We need the back half of a toy robot's helmeted head, 60,000 a year. Origin: the middle of the ear axis; x forward, y left, z up. The seam with the face half is x = 0.

- Face half: crown radius 30, ear pads at y = ±26.5, floor at z = −27.5. Its 4.6 mm screw posts end at x = −1, at (y, z) = (±14.5, −19.5) and (±8.5, 21.5).
- Neck post: 14 mm, on the z axis. Its lugs hold the floor down from z = −25.4. The head turns ±30°, stopped by a fixed 2.6 mm pin at (0, 12.4).
- Ear caps: a 4 mm spigot on the ear axis, and a 2.3 mm screw 5.5 mm from it, 25° behind vertical.
- Rear trim band: 2.4 mm pegs at (y, z) = (±9, 12).
- A backpack stands 31 mm behind the neck axis, up to z = −21.

Children will turn the head and lift the 650 g toy by it.

The head has to close round a neck that is already in place, so the journal is split: this half carries half of a 14.25 mm bore in its floor. The stop's slot crosses the seam beside it.

It is moulded in ABS with 2 mm walls and drawn backward. Four 7.2 mm tubes meet the face's posts and take the screws from behind, which leaves the face unmarked. Half-round notches in the seam hold the ear spigots.

The ear screws run sideways, across the draw. Two slides form their 1.84 mm pilots, in bosses that stand 3 mm inward from the ear pads' walls. The peg holes for the band lie along the draw and need no slide.

The jaw stays within about 27 mm of the neck axis, clear of the pack as the head turns. The nape has a panel raised 0.6 mm with three slots, 16 × 1.8 mm, in shallow recesses.

The model, in CadQuery:

```python
"""Rear head shell."""

import math
import cadquery as cq

WALL = 2
DRAFT = 1
BOSS_DRAFT = 0.7
SHUT_OFF = 3  # lean of an opening's sides where the core shuts on the cavity
PLAY = 0.25  # on the diameter of a moulded pivot
PEG_HOLE = 2.5
RELIEF = 0.4  # depth of panel lines and height of rims
FAR = 400
PILOT = 1.84
CLEARANCE = 2.5
HEAD_BORE = 4.8
TUBE, POST, GRIP, SPIGOT = 7.2, 4.6, 1.6, 0.8
SIDES = LEFT, RIGHT = 1, -1
NECK_TURN = 30
HELMET_R, HELMET_SIDE_R = 30, 26
HELMET_SIDE = [(35, -14.3), (0, -15), (-9, -14), (-12, -4.5), (-34, 7.5), (-34, 35), (35, 35)]
HEAD_FLOOR = -27.5
JAW = [(-29, [(18.5, 0, 14), (13.5, 13.2, 10), (0, 18.6), (-14, 14.5, 10), (-20, 0, 14)]),
       (-14, [(27, 0, 20), (17.5, 17.5, 14), (0, 23), (-17, 18, 14), (-26, 0, 24)]),
       (7, [(27, 0, 20), (17.5, 17.5, 14), (0, 23.2), (-17.5, 18.2, 14), (-26.5, 0, 24)])]
EAR_PAD, EAR_PAD_R = (0.8, 0), 11.5
EAR_Y = 26.5
EAR_SPIGOT = 4
EAR_SCREW_R = 5.5
EAR_SCREW_ANGLE = 25
NAPE_SLOT, NAPE_RECESS, NAPE_Z = (16, 1.8), (22.5, 4), (-6.5, -12.7, -19)
BAND_PEGS = [(-9, 12), (9, 12)]
HEAD_SCREWS = [(-14.5, -19.5, -1), (14.5, -19.5, -1), (-8.5, 21.5, -1), (8.5, 21.5, -1)]  # y, z and the x where the bosses meet
NECK_D = 14
NECK_STOP_R = 12.4
NECK_STOP = 2.6


def corners(points):
    return [(cq.Vector(p[0], p[1]), p[2] if len(p) > 2 else 0) for p in points]


def across(half):
    """An outline that is symmetric about v = 0, from one of its halves."""
    return [*half, *[(p[0], -p[1], *p[2:]) for p in half[::-1] if p[1]]]


def polar(radius, angle, centre=(0, 0)):
    return centre[0] + radius * math.cos(math.radians(angle)), centre[1] + radius * math.sin(math.radians(angle))


def slope(angle):
    return math.tan(math.radians(angle))


def inset(points, by):
    """The outline moved inward by one distance."""
    c, n = corners(points), len(points)
    hand = math.copysign(1, sum(c[k - 1][0].cross(c[k][0]).z for k in range(n)))
    out = []
    for k, (p, radius) in enumerate(c):
        a, b = (p - c[k - 1][0]).normalized(), (c[(k + 1) % n][0] - p).normalized()
        turn = a.cross(b).z * hand
        q = p + (b - a) * (by / turn)
        out.append((q.x, q.y, radius and max(radius - math.copysign(1, turn) * by, 0.4)))
    return out


def outline(points, z):
    """Lines and corner arcs; an arc that would overrun its edge is made smaller."""
    c, n = corners(points), len(points)
    sides = [c[(k + 1) % n][0] - c[k][0] for k in range(n)]
    halves = [sides[k - 1].getAngle(sides[k]) / 2 for k in range(n)]
    runs = [c[k][1] * math.tan(halves[k]) for k in range(n)]
    room = [min(1, 0.96 * sides[k].Length / (runs[k] + runs[(k + 1) % n] + 1e-9)) for k in range(n)]
    arcs = []
    for k, (p, _) in enumerate(c):
        run, a, b = runs[k] * min(room[k - 1], room[k]), sides[k - 1].normalized(), sides[k].normalized()
        bulge = (b - a).normalized() * (run * math.tan(halves[k] / 2)) if run > 1e-6 else cq.Vector()
        arcs.append([q + cq.Vector(0, 0, z) for q in (p - a * run, p + bulge, p + b * run)])
    edges = []
    for arc, following in zip(arcs, arcs[1:] + arcs[:1]):
        if (arc[0] - arc[2]).Length > 1e-6:
            edges.append(cq.Edge.makeThreePointArc(*arc))
        edges.append(cq.Edge.makeLine(arc[2], following[0]))
    return cq.Wire.assembleEdges(edges)


def side_prism(points):
    """An (x, z) outline extruded right across the head."""
    return cq.Workplane("XZ", origin=(0, FAR, 0)).polyline([p[:2] for p in points]).close().extrude(2 * FAR)


def turned(screw, profile):
    """A revolve of (radius, depth) corners about a head screw, with depth toward the back of the head."""
    y, z, meet = screw
    plane = cq.Plane(origin=(meet, y, z), xDir=(0, 0.6, 0.8), normal=(0, -0.8, 0.6))
    return cq.Workplane(plane).polyline(profile).close().revolve(360, (0, 0, 0), (0, 1, 0))


def slot(z, size):
    return (
        cq.Workplane("YZ", origin=(-16, 0, z))
        .rect(*size)
        .extrude(-19)
        .edges("|X")
        .fillet(0.48 * size[1])
    )


def tube(screw, root):
    """Screw tube that stands on the wall toward root, ending in a spigot round its post."""
    depth = screw[2] - root
    wide = TUBE / 2 + (depth + SPIGOT) * slope(BOSS_DRAFT)
    return turned(screw, [(0, -SPIGOT), (TUBE / 2, -SPIGOT), (wide, depth), (0, depth)])


def tube_bore(screw, root):
    """Spigot seat, clearance hole and well for the head."""
    depth, seat = screw[2] - root, POST / 2 + 0.1
    return turned(screw, [
        (0, -2), (seat + 0.3, -2), (seat + 0.3, -SPIGOT), (seat, -SPIGOT + 0.3), (seat, 0),
        (CLEARANCE / 2, 0), (CLEARANCE / 2, GRIP), (HEAD_BORE / 2, GRIP),
        (HEAD_BORE / 2 + depth * slope(BOSS_DRAFT), depth), (0, depth),
    ])


def helmet(t=0):
    crown, side = HELMET_R - HELMET_SIDE_R, HELMET_SIDE_R - t
    rim = polar(side, 80, (crown, 0))
    return (
        cq.Workplane("XY")
        .transformed(rotate=(0, 77, 0))
        .moveTo(rim[0], -rim[1])
        .threePointArc((crown + side, 0), rim)
        .lineTo(0, rim[1])
        .lineTo(0, -rim[1])
        .close()
        .revolve(360, (0, 0, 0), (0, 1, 0))
    )


def wedge(half, reach=40):
    """A slab about y = 0 that thins both ways from the seam at x = 0."""
    thin = half - reach * slope(BOSS_DRAFT)
    return (
        cq.Workplane("XY", origin=(0, 0, -FAR))
        .polyline([(0, -half), (reach, -thin), (reach, thin), (0, half), (-reach, thin), (-reach, -thin)])
        .close()
        .extrude(2 * FAR)
    )


def jaw(t=0):
    rise = HEAD_FLOOR + 40 * slope(DRAFT)
    floor = side_prism(inset([(0, HEAD_FLOOR), (40, rise), (40, 40), (-40, 40), (-40, rise)], t))
    levels = [outline(inset(across(plan), t * 1.08), z) for z, plan in JAW]
    return cq.Workplane(obj=cq.Solid.makeLoft(levels, True)).intersect(floor)


def head_skin(t=0):
    ear_pads = (
        cq.Workplane("XZ", origin=(EAR_PAD[0], EAR_Y + 1, EAR_PAD[1]))
        .circle(EAR_PAD_R - t)
        .extrude(2 * (EAR_Y + 1))
        .intersect(wedge(EAR_Y - t))
    )
    return helmet(t).intersect(side_prism(inset(HELMET_SIDE, t))).union(jaw(t)).union(ear_pads)


ear_screw = polar(EAR_SCREW_R, 90 + EAR_SCREW_ANGLE)

panel = cq.Workplane("YZ", origin=(-15, 0, -13)).rect(26, 20).extrude(-20).edges("|X").fillet(3)
rear = cq.Workplane("YZ").rect(100, 100).extrude(-50)
part = (
    head_skin()
    .union(jaw().translate((-0.6, 0, 0)).intersect(panel))
    .cut(head_skin(WALL))
    .intersect(rear)
)

# Screw tubes and ear bosses, cut off where they leave the wall
room = head_skin(1.5)
for screw in HEAD_SCREWS:
    part = part.union(tube(screw, -30).intersect(room))
growth = 2 * 22 * slope(BOSS_DRAFT)
for side in SIDES:
    ear_boss = (
        cq.Workplane("YZ", origin=(0, side * (EAR_Y - 3), ear_screw[1]))
        .rect(4, POST)
        .workplane(offset=-22)
        .rect(4 + growth, POST + growth)
        .loft(ruled=True)
    )
    part = part.union(ear_boss.intersect(room))
for screw in HEAD_SCREWS:
    part = part.cut(tube_bore(screw, -32))

# Nape slots, their recesses and the peg holes of the band
recess_floor = jaw().translate((RELIEF - 0.6, 0, 0))
for z in NAPE_Z:
    part = part.cut(slot(z, NAPE_SLOT)).cut(slot(z, NAPE_RECESS).cut(recess_floor))
part = part.cut(
    cq.Workplane("YZ", origin=(-20, 0, 0)).pushPoints(BAND_PEGS).circle(PEG_HOLE / 2).extrude(-15)
)

# Openings in the seam: the neck journal, the slot of its stop pin and the ear spigots
reach = NECK_STOP_R * math.sin(math.radians(NECK_TURN)) + NECK_STOP / 2
lean = reach * slope(SHUT_OFF)
below = cq.Workplane("XY", origin=(0, 0, HEAD_FLOOR - 1))
part = part.cut(below.circle((NECK_D + PLAY) / 2).extrude(5))
part = part.cut(
    cq.Workplane("XY", origin=(0, 0, HEAD_FLOOR - 1))
    .polyline([(-reach, 9), (0, 9 - lean), (reach, 9), (reach, 14), (0, 14 + lean), (-reach, 14)])
    .close()
    .extrude(3.6)
)
for side in SIDES:
    spigot_hole = (
        cq.Workplane("XZ", origin=(0, side * (EAR_Y - 4), 0))
        .circle((EAR_SPIGOT + 0.2) / 2)
        .extrude(-side * 5)
    )
    ear_screw_hole = (
        cq.Workplane("XZ", origin=(ear_screw[0], side * (EAR_Y - 6.2), ear_screw[1]))
        .circle(PILOT / 2)
        .extrude(-side * (60 - EAR_Y + 6.2))
    )
    part = part.cut(spigot_hole).cut(ear_screw_hole)

result = part
```
